Each of a vehicle's four corner bumpers is a 3 mm steel skirt of about 3 kg, held near its outer end by another bracket. Near the vehicle's middle it needs a second hold, which is this part. The bracket sits on the flat top of a steel floor plate whose edge is 2 to 4 from the skirt's inner face. Two M5 threads in the plate lie 18 from that face and 44 apart. A safety scanner looks across 18 above the plate, through a window whose lower edge is 8 above it, so bracket and screw heads together must stay below 8. The bumper takes knocks from trolleys and must come off with hand tools. We use 80 a year.

The scanner's view settles the height. A flat 3 mm plate with button-head screws, whose heads are 2.75 high, comes to 5.75 of the 8 allowed. A folded angle would put an upright leg in the way or need more room.

It is 30 × 70, laser cut from S235 so that it welds to the steel skirt, and it is powder coated together with it. One 70 long edge butts against the skirt and gives the weld its length. The holes are 5.5, 18 from that edge and 44 apart, with 12 of plate behind them and 13 at each end. The outline is symmetrical, so the same piece serves all four corners.

The part in FreeCAD (millimetres):

```python
"""Bumper tab, from the middle between its screws: the skirt's inner face lies at x = -18, the top of the floor plate at z = 0."""

import FreeCAD as App
import Part
from FreeCAD import Vector

CLEAR = {3: 3.4, 4: 4.5, 5: 5.5, 6: 6.6, 8: 9, 10: 11, 12: 13.5, 16: 17.5}
BAND_T = 3
TAB_W = 70
TAB_SCREWS, TAB_REACH = (-22, 22), 18

tab = Part.makeBox(TAB_REACH + 12, TAB_W, BAND_T, Vector(-TAB_REACH, -TAB_W / 2, 0))

# Clearance holes for screws
for y in TAB_SCREWS:
    tab = tab.cut(Part.makeCylinder(CLEAR[5] / 2, BAND_T, Vector(0, y, 0)))

result = tab
Part.show(result)
```
